A small suction fan has an open nylon impeller with nine blades. This part covers the blades, so that air cannot spill over their edges. Heights are from the back of the impeller.
- Blade edges slope from 9.2 at radius 17.5 to 6.8 at radius 28.
- Inside radius 17.45 the blades stand higher, up to 10.4.
- Air enters from above through a 35 mm hole in a fixed plate, its underside at 12.0. As little air as possible should slip back between this part and the plate.
- Speed: 15,000 rpm, steady, in filtered air.
- It must run true without balancing by hand.
- It becomes one piece with the impeller.
- 60,000 a year.

Nylon blades want a nylon cover, because the two are welded by ultrasound and must melt alike. It is injection moulded in PA6.

The underside is a plain cone on the blades' slope, so all nine edges touch. Its 35 mm eye drops over the raised inner ends of the blades with 0.05 mm of play on the radius. That centres it before welding, so no jig has to find the axis.

The weld is not ready as drawn: the smooth cone lies on flat blade edges, and ultrasound joins nylon weakly and unevenly without a ridge to start the melt. Before the parts are made, the impeller's designer must add a pointed ridge along the middle of each blade's edge, 0.5 mm high and 0.6 mm wide at its foot, from the eye to the rim; nylon wants a point as sharp as that, about 60°. With the ridges on the blades, the cover stays a plain cone and can be dropped on at any angle. It starts 0.5 mm high, where its eye still reaches 10.4 - 9.2 - 0.5 = 0.7 mm down over the raised inner ends. The ridges melt as it settles. Each is 0.5 x 0.6 / 2 = 0.15 mm² in section, which spreads over the 1.2 mm edge as a film of at most 0.13 mm.

A thin collar rises from the eye to 11.4 and leaves a running gap of 0.6 mm under the fixed plate, or 0.47 mm with the thickest film in the weld. Air that leaks back has to pass that gap.

The wall is about 1.2 mm. More is not needed: at the rim, 44 m/s gives a hoop stress of 1,130 x 44² = 2.2 MPa. The part is a pure body of revolution, so only the moulding's own evenness and the play at the eye affect balance. Welded the full 0.05 mm off centre, its 2.3 g pull with about 0.3 N at 15,000 rpm. The mould parts at the outer edge.

The part in CadQuery (millimetres):

```python
"""Impeller shroud. The back of the impeller lies at z = 17, so heights here are 17 more than in the brief."""

import cadquery as cq

IMPELLER_R = 28
EYE_R = 17.5
FAN_PLATE_Z = 29

SHROUD = [(EYE_R, 26.2), (IMPELLER_R, 23.8)]  # its underside

(eye, z0), (rim, z1) = SHROUD
shroud = (
    cq.Workplane("XZ")
    .polyline([
        (eye, z0),
        (rim, z1),
        (rim, z1 + 1.2),
        (eye + 1.2, z0 + 1),
        (eye + 1.1, FAN_PLATE_Z - 0.6),
        (eye, FAN_PLATE_Z - 0.6),
    ])
    .close()
    .revolve(360, (0, 0, 0), (0, 1, 0))
)

result = shroud
```
